Please design the small fitting that carries a satellite receiver on top of a drone's mast. The mast is a vertical carbon rod, 4 mm in diameter. The receiver is a flat-bottomed puck, 44 mm across, 7 mm high and 22 g, centred on the rod and held from below. It contains a compass, so nothing magnetic may come near it, and it must sit square to the rod.

At full thrust the aircraft pulls 3.6 times gravity, so the puck weighs about 0.8 N on the fitting. Rotor vibration is constant. The puck's lead, 2.4 mm thick, comes out of its underside 13.4 mm from the rod's axis, so the underside must stay free outside a 24 mm circle. We build 300 aircraft a year with one mast each, for outdoor use in dry weather.

With 0.8 N to carry, squareness and bond area matter more than strength. The compass rules out steel. I turn the piece from 6061-T6 bar, because flange and rod seat then share one axis, and 300 a year would not repay a mould.

The flange is 23 mm across and 2 mm thick, so it stays 0.5 mm inside the 24 mm circle all round. A 27 mm flange would give double-sided tape about 570 mm² under the puck, but it would be 3 mm wider than the circle and reach 1.3 mm over the place where the lead comes out. At 23 mm the flange still gives the tape about 415 mm². Its lower edge is bevelled.

A boss, 6.2 mm across, takes the rod in a blind hole 4.1 mm wide and 8 mm deep. That leaves 0.05 mm a side for epoxy and a wall of about 1 mm. The hole is two rod diameters deep, so the rod lines the head up while the bond sets. The whole fitting is 11 mm high, so the drill's point ends 1.8 mm short of the puck's face. A short cone joins boss and flange, where vibration bends it most.

The part in build123d (millimetres):

```python
"""Mast head, drawn upside down: the puck's face lies at z = 0, and the rod's hole opens upward."""

from math import radians, tan
from build123d import *

MAST_D = 4
HEAD_D, HEAD_T, HEAD_BOSS, HEAD_H, MAST_SEAT = 23, 2, 6.2, 11, 8      # the flange stays clear of the puck's lead


def outline(points, plane=Plane.XY, corner=0):
    area = sum(a[0] * b[1] - b[0] * a[1] for a, b in zip(points, [*points[1:], points[0]]))
    with BuildSketch(plane) as s:
        Polygon(*(points if area > 0 else points[::-1]), align=None)
        if corner:
            fillet(s.vertices(), corner)
    return s.sketch


def turned(profile, mode=Mode.ADD):
    revolve(outline(profile, Plane.XZ), Axis.Z, mode=mode)


def drilled(d, depth, mouth, way, thread=None):
    """A blind hole that ends in the drill's point; thread: (diameter, depth)."""
    plane, point = Plane(mouth, z_dir=way), d / 2 / tan(radians(59))
    wall = [(thread[0] / 2, 0), (thread[0] / 2, thread[1]), (d / 2, thread[1])] if thread else [(d / 2, 0)]
    section = Plane(plane.origin, x_dir=plane.x_dir, z_dir=-plane.y_dir)
    revolve(outline([(0, 0), *wall, (d / 2, depth), (0, depth + point)], section), Axis(mouth, way), mode=Mode.SUBTRACT)


HEAD_PROFILE = [(HEAD_D / 2, 0), (HEAD_D / 2, HEAD_T - 1), (HEAD_D / 2 - 1.5, HEAD_T), (HEAD_BOSS / 2 + 1, HEAD_T), (HEAD_BOSS / 2, HEAD_T + 1),
                (HEAD_BOSS / 2, HEAD_H)]

with BuildPart() as p:
    turned([(0, 0), *HEAD_PROFILE, (0, HEAD_H)])
    drilled(MAST_D + 0.1, MAST_SEAT, (0, 0, HEAD_H), (0, 0, -1))

result = p.part
```
